Service holes in a robot's arm give access to the screws of its joints. Each hole needs a cover that a technician can take off and refit without losing screws.

- The hole is 66 mm across, through a flat 5 mm aluminium wall; the flat around it is 104 mm wide.
- Screw heads begin 12.5 mm behind the wall's inner face.
- One cover faces up and one down; the latter must not drop off when the arm stops hard.
- It carries no load but its own weight.
- Workshop dust and occasional grease. It is in full view and should be blue, and scratches shouldn't show another colour.
- 1,000 a year, two per robot.

No loose screws means a snap fit, and the colour has to go right through: blue acetal, which is springy and shrugs off grease. At 1,000 a year I turn it from bar and save a mould.

The disc is 76 mm across and 1.5 mm thick, so it covers the hole's edge by 5 mm all round. Behind it a skirt of 65.8 mm centres the cap. Milling cuts the skirt down to four fingers about 10 mm wide, 1.1 mm thick and 8 mm long, well short of the screw heads.

Each finger has a barb of 66.8 mm diameter just behind the 5 mm wall. Going in, it bends by 0.4 mm. The strain is about 1.5 x 1.1 x 0.4 / 5.7² = 2%, which acetal stands repeatedly. The barb's back slopes, so it lets go when levered.

For that there is a notch under the rim, 0.8 mm deep, for a screwdriver.

CAD program (CadQuery, mm):

```python
"""Axis cap."""

import math
import cadquery as cq


def sin(degrees):
    return math.sin(math.radians(degrees))


def cos(degrees):
    return math.cos(math.radians(degrees))


def bolt_circle(d, count, first=0, centre=(0, 0)):
    return [(centre[0] + d / 2 * cos(first + 360 * k / count), centre[1] + d / 2 * sin(first + 360 * k / count)) for k in range(count)]


LEAD_IN = 0.5
ARM_WALL = 5
CAP_D, CAP_T, ACCESS_D = 76, 1.5, 66
FINGER_T, FINGER_L, FINGER_GAP, FINGER_ANGLE = 1.1, 8, 8, 16  # four snap fingers
PRY_NOTCH, PRY_ANGLE = (8, 0.8), 115  # under the cap's rim, beside a finger


def arc_slot(r, start, end, width):
    """A round-ended slot along an arc about the origin."""
    def at(radius, angle):
        return bolt_circle(2 * radius, 1, angle)[0]

    middle = (start + end) / 2
    inner, outer = r - width / 2, r + width / 2
    start_tip = bolt_circle(width, 1, start - 90, at(r, start))[0]
    end_tip = bolt_circle(width, 1, end + 90, at(r, end))[0]
    return (
        cq.Workplane("XY")
        .moveTo(*at(outer, start))
        .threePointArc(at(outer, middle), at(outer, end))
        .threePointArc(end_tip, at(inner, end))
        .threePointArc(at(inner, middle), at(inner, start))
        .threePointArc(start_tip, at(outer, start))
        .close()
    )


SKIRT, BARB = ACCESS_D - 0.2, ACCESS_D + 0.8
# (diameter, z) corners
CAP_PROFILE = [
    (0, CAP_T), (0, 0), (SKIRT - 2 * FINGER_T, 0), (SKIRT - 2 * FINGER_T, -FINGER_L), (SKIRT - 0.6, -FINGER_L), (BARB, -ARM_WALL - 0.9), (BARB, -ARM_WALL - 0.5),
    (SKIRT, -ARM_WALL), (SKIRT, 0), (CAP_D, 0), (CAP_D, CAP_T - LEAD_IN), (CAP_D - 1, CAP_T),
]
FINGER_R = (SKIRT - FINGER_T) / 2

cap = (
    cq.Workplane("XZ")
    .polyline([(d / 2, z) for d, z in CAP_PROFILE])
    .close()
    .revolve(360, (0, 0, 0), (0, 1, 0))
)

for turn in range(0, 360, 90):
    gap = arc_slot(FINGER_R, turn + FINGER_ANGLE, turn + 90 - FINGER_ANGLE, FINGER_GAP)
    cap = cap.cut(gap.extrude(-FINGER_L))

pry_notch = (
    cq.Workplane("XY")
    .pushPoints(bolt_circle(CAP_D, 1, PRY_ANGLE))
    .circle(PRY_NOTCH[0] / 2)
    .extrude(PRY_NOTCH[1])
)

result = cap.cut(pry_notch)
```
